We need a part that holds the submersible pump down on the floor of a cooler's water tank. Take the floor under the pump's centreline as datum. The pump is 50 mm wide and 48 mm high, with its top edges rounded to 3 mm. Two posts stand at 42 mm to either side, their tips 14 mm above the floor and 8.2 mm across, each with a 3.1 mm pilot hole for a 3.9 mm tapping screw. The pump's flat top runs 16 mm to the rear of the line through the posts. The hose on its spout begins 22 mm in front of that line. The pump's mains lead, 6 mm thick, rises from the top 15 mm to one side of the centreline and begins 13 mm in front of the line.

The pump weighs 380 g and must stay put when the empty cooler is laid down or turned over, so count on 3.7 N upward. Lengthwise, a rib on the floor stops its nose, and the tank's wall stops its rear end after about 6 mm. The part lives under hard water for years. 30,000 a year.

A hat-shaped strip does the job in one piece: over the top, down both sides, and out to the posts. Permanent hard water decides for stainless steel 304.

The strip is 18 mm wide, which fits between the pump's lead, 4 mm away, and the rear edge, and 0.76 mm thick. With the pump hanging in it, each leg pulls 1.85 N about 12.6 mm from the screw head's edge. That bends the foot to 1.85 x 12.6 / 1.73 = 13 MPa, far below yield.

The legs stand 0.3 mm clear of the pump on each side, and they drop 34 mm, so the top touches the pump just as the feet reach the posts. Inside bends of 1.5 mm stay clear of the pump's 3 mm edges and are about twice the thickness, which the steel bends without cracking. The feet end at 51 mm and have 4.3 mm holes.

A progressive die blanks, pierces and bends it from strip. The straps are then tumbled until no burr is left, because the pump can slide back far enough for its mains lead to rub on the strip's edge.

CAD program (CadQuery, mm):

```python
"""Pump strap.

Origin: the middle of the top's underside, 48 mm above the tank's floor and
on the line through the posts. y runs across the pump, z up.
"""

import cadquery as cq

PLAY = 0.3
CLEAR = 4.3
PUMP_W = 50
PUMP_H = 48
STRAP_SCREW = 42
STRAP_BOSS = 14
STRAP_W, STRAP_T, STRAP_R, STRAP_END = 18, 0.76, 1.5, 51

STRAP_DROP = PUMP_H - STRAP_BOSS
STRAP_LEG = PUMP_W / 2 + STRAP_T / 2 + PLAY
STRAP_HALF = [
    (STRAP_LEG + STRAP_T / 2, STRAP_T),
    (STRAP_LEG + STRAP_T / 2, STRAP_T - STRAP_DROP),
    (STRAP_END, STRAP_T - STRAP_DROP),
    (STRAP_END, -STRAP_DROP),
    (STRAP_LEG - STRAP_T / 2, -STRAP_DROP),
    (STRAP_LEG - STRAP_T / 2, 0),
]
STRAP_OUTLINE = STRAP_HALF + [(-y, z) for y, z in STRAP_HALF[::-1]]


def inside_bend(edge):
    """Whether an edge lies between the mid-planes of the top and the feet."""
    return STRAP_T / 2 - STRAP_DROP < edge.Center().z < STRAP_T / 2


def at_bend(edge):
    """Whether an edge lies away from the free ends of the strap."""
    return abs(edge.Center().y) < STRAP_END - 1


strap = cq.Workplane("YZ").polyline(STRAP_OUTLINE).close().extrude(STRAP_W / 2, both=True)
strap = strap.edges("|X").filter(lambda e: at_bend(e) and inside_bend(e)).fillet(STRAP_R)
strap = strap.edges("|X").filter(lambda e: at_bend(e) and not inside_bend(e)).fillet(STRAP_R + STRAP_T)

screw_holes = (
    cq.Workplane("XY", origin=(0, 0, -STRAP_DROP))
    .pushPoints([(0, -STRAP_SCREW), (0, STRAP_SCREW)])
    .circle(CLEAR / 2)
    .extrude(2, both=True)
)

result = strap.cut(screw_holes)
```
